Each rear arm of our quadcopter ends in a pod that is open underneath. This part closes it, keeps the motor seated and is the rear landing foot. Two per drone, 400,000 a year.

Datum: rotor axis at the pod's rim, x outboard, z up into the pod; mm.

- Pod opening: circles of radius 8.9 about x -0.8 and 8.6 about x 1.4, running into a channel 9.2 wide toward the body. The channel's walls have notches 3.4 wide, 0.5 deep, at x -22.
- A lip at the pod's outboard end, 3.8 wide, top face at z 1. Two ledges on the pod's wall, 35° to each side of it about x 1.4, reach in to radius 7.5; their undersides, at z 3.5, keep the cover's outboard end from rising.
- Two bosses with 1.1 screw pilots at (-11.6, ±6.3), faces at z 3.5, for tapping screws 1.4 x 4 with heads 2.7 across. Below them the pod's walls have round recesses, 5.3 across about (-11.7, ±6.3).
- Motor: 8 diameter, axis at z 5.9, x -10.2 to -30.2. It must be pressed upward through a rubber pad 4 x 4 x 1 at x -18.7.
- The pinion turns down to z 4.2 between x -8.2 and -5.2.
- The floor is 3.7 below the rim. A bad landing puts 6 N sideways on the foot.

The foot is short, so 6 N gives only 6 x 3.7 = 22 N mm. A plain 1.1 mm plate of moulded ABS carries that without a flange all round. The motor's pad is what calls for a longer flange, as shown below.

The plate follows the opening with 0.15 mm of clearance. A short raised toe at the outboard end hooks over the pod's lip, and two ears rise 3.5 mm to the bosses. So the cover hooks in, swings shut and needs only two screws, whose heads sink into the ears. A tab across the plate fills the notches at x -22.

From the plate's top to the motor is 0.8 mm, so the 1 mm pad is squeezed by 0.2 mm and keeps the can in its seat. But the pad lies 7.1 mm inboard of the screws, where a plain plate is an overhang 8.9 mm wide that bends by 7.1³ / (3 x 2300 x 0.99) = 0.05 mm a newton, so 2 N on the pad would take half of the squeeze. The toe's flange therefore runs on along both edges to x -25.2, past the pad, 1 mm thick and up to z 3.5. That makes the overhang 13 times as stiff, and 2 N takes less than 0.01 mm. Two low ribs, hollowed to the can's curve, stand close beneath it.

The foot is a stub 5.2 mm across at the sole, with a rounded edge. It is hollow from above, which keeps its floor at 1.1 mm like the plate. Two small studs also stand on the underside.

The model, in CadQuery:

```python
"""Rear cover."""

import math
import cadquery as cq

WALL = 1.0
COVER_WALL = 1.1
DRAFT = 1.0
RIB_DRAFT = 0.6
SHUT_DRAFT = 3  # of a window's edges, where cavity and core shut on each other
PLAY = 0.1
CLEAR_D = 1.6
WELL_D = 3.0
ARM_HALF = 5.6
FLARE_X, FLARE_END, FLARE_R = -16, -4.5, 26
DOME_X = -0.8
DOME_R = 9.9
DRUM_X, DRUM_R, DRUM_TOP = 1.4, 9.6, 8
EAR_X = -11.6
EAR_Y = 6.3
EAR_TOP = 3.5
EAR_D = 4.8
TAB_X, TAB_W = -22, 3.2
COVER_END, FLANGE_TOP = -33, 3.5
STUD, STUD_D, STUD_L = (-2.5, 5.3), 2.6, 2.5
COVER_GAP = 0.15
TOE_W = 3.8
LEG_X, LEG_D, FOOT_D, FOOT_EDGE = 4.3, 9.2, 5.2, 0.6
STUB_X, STUB_L = 1, 3.7
MOTOR_D = 8
MOTOR_L = 20
MOTOR_X, MOTOR_Z = -10.2, 5.9
SADDLES = (-15.9, -28.2)


def tan(degrees):
    return math.tan(math.radians(degrees))


def rib(x0, x1, y0, y1, z0, z1):
    return (
        cq.Workplane("XY", origin=((x0 + x1) / 2, (y0 + y1) / 2, z0))
        .rect(x1 - x0, y1 - y0)
        .extrude(z1 - z0, taper=RIB_DRAFT)
    )


def boss(at, d, z0, z1, draft=RIB_DRAFT):
    """A round boss or core pin that is d across at z0 and narrows toward z1; a negative draft widens it."""
    base, way, length = cq.Vector(*at, z0), cq.Vector(0, 0, z1 - z0), abs(z1 - z0)
    if draft:
        return cq.Solid.makeCone(d / 2, d / 2 - length * tan(draft), length, base, way)
    return cq.Solid.makeCylinder(d / 2, length, base, way)


def screw_well(at, face, mouth):
    """Clearance hole and well for a screw that clamps one wall against the face at this height, driven from the mouth."""
    seat = face + math.copysign(WALL, mouth - face)
    return cq.Workplane(obj=boss(at, WELL_D, seat, mouth, -RIB_DRAFT)).union(boss(at, CLEAR_D, seat, face, 0))


def flare(k):
    """Where the arm widens into the pod: place and half width, for k from 0 to 1."""
    run = k * (FLARE_END - FLARE_X)
    return FLARE_X + run, ARM_HALF + FLARE_R - math.sqrt(FLARE_R ** 2 - run ** 2)


def toe_room(height, grow):
    """The crescent between dome and drum at the pod's outboard end, as wide as the cover's toe. Under the drum's top, its inner side leans away from the dome."""
    half, ledge = TOE_W / 2 + grow, DRUM_TOP - WALL
    foot = DOME_R + ledge * (tan(SHUT_DRAFT) - tan(DRAFT))
    return (
        cq.Workplane("XY")
        .box(2 * DRUM_R, 2 * half, height, centered=(False, True, False))
        .intersect(cq.Workplane(obj=boss((DRUM_X, 0), 2 * (DRUM_R - WALL), 0, height, 0)))
        .cut(boss((DOME_X, 0), 2 * (foot - grow), 0, ledge, SHUT_DRAFT))
    )


def cover_plan(gap):
    """The pod's outline, so far inside its skin."""
    far, near = ([(x, side * (half - gap)) for x, half in map(flare, (0, 0.5, 1))] for side in (1, -1))
    far_end, near_end = (COVER_END, far[0][1]), (COVER_END, near[0][1])
    return (
        cq.Sketch()
        .arc(near[0], near[1], near[2])
        .segment(near[2], far[2])
        .arc(far[2], far[1], far[0])
        .segment(far[0], far_end)
        .segment(far_end, near_end)
        .segment(near_end, near[0])
        .assemble()
        .push([(DOME_X, 0)])
        .circle(DOME_R - gap)
        .push([(DRUM_X, 0)])
        .circle(DRUM_R - gap)
        .reset()
        .clean()
    )


def flange_loft(foot, top):
    """The pod's outline between the cover's plate and the flange's top, so far inside the skin at each."""
    return (
        cq.Workplane("XY")
        .placeSketch(
            cover_plan(foot).moved(cq.Location(cq.Vector(0, 0, COVER_WALL))),
            cover_plan(top).moved(cq.Location(cq.Vector(0, 0, FLANGE_TOP))),
        )
        .loft(ruled=True)
    )


def pod_cover(flange_end):
    """The plate that shuts the pod: hooked at its outboard end and screwed at its ears. Its flange reaches inboard to x = flange_end, past the motor's pad, and stiffens the overhang there. Its rubber pad presses the motor into the arm's saddles."""
    gap = WALL + COVER_GAP
    ears = [(EAR_X, side * EAR_Y) for side in (-1, 1)]
    lean = (FLANGE_TOP - COVER_WALL) * tan(DRAFT)
    flange = (
        flange_loft(gap, gap + lean)
        .cut(flange_loft(gap + WALL + 2 * lean, gap + WALL + lean))
        .union(rib(LEG_X + LEG_D / 2 - WALL + PLAY / 2, DRUM_X + DRUM_R - gap - 0.6, -TOE_W / 2 - 1, TOE_W / 2 + 1, COVER_WALL, FLANGE_TOP))
        .cut(cq.Workplane("YZ", origin=(flange_end, 0, 0)).rect(40, 40).extrude(-20))
    )
    cover = (
        cq.Workplane("XY")
        .placeSketch(cover_plan(gap))
        .extrude(COVER_WALL)
        .union(flange)
        .cut(toe_room(COVER_WALL, COVER_GAP))
        .union(cq.Workplane("XY", origin=(TAB_X, 0, 0)).box(TAB_W, 2 * ARM_HALF, WALL))
    )
    for x in SADDLES:
        cover = cover.union(rib(x - COVER_WALL / 2, x + COVER_WALL / 2, -2.6, 2.6, COVER_WALL, MOTOR_Z - 2))
    cover = cover.cut(
        cq.Workplane("YZ", origin=(MOTOR_X, 0, MOTOR_Z)).circle((MOTOR_D + PLAY) / 2).extrude(-MOTOR_L)
    )
    for at in ears:
        cover = cover.union(boss(at, EAR_D + 0.1, 0, EAR_TOP)).cut(screw_well(at, EAR_TOP, 0))
    for side in (-1, 1):
        cover = cover.union(boss((STUD[0], side * STUD[1]), STUD_D, 0, -STUD_L, 2))
    return cover


stub = cq.Workplane(obj=boss((STUB_X, 0), FOOT_D, -STUB_L, 0, -5)).edges("<Z").fillet(FOOT_EDGE)
cover = (
    pod_cover(TAB_X - TAB_W)
    .union(stub)
    .cut(boss((STUB_X, 0), FOOT_D - 2 * WALL, COVER_WALL - STUB_L, COVER_WALL, -5))
)

result = cover
```
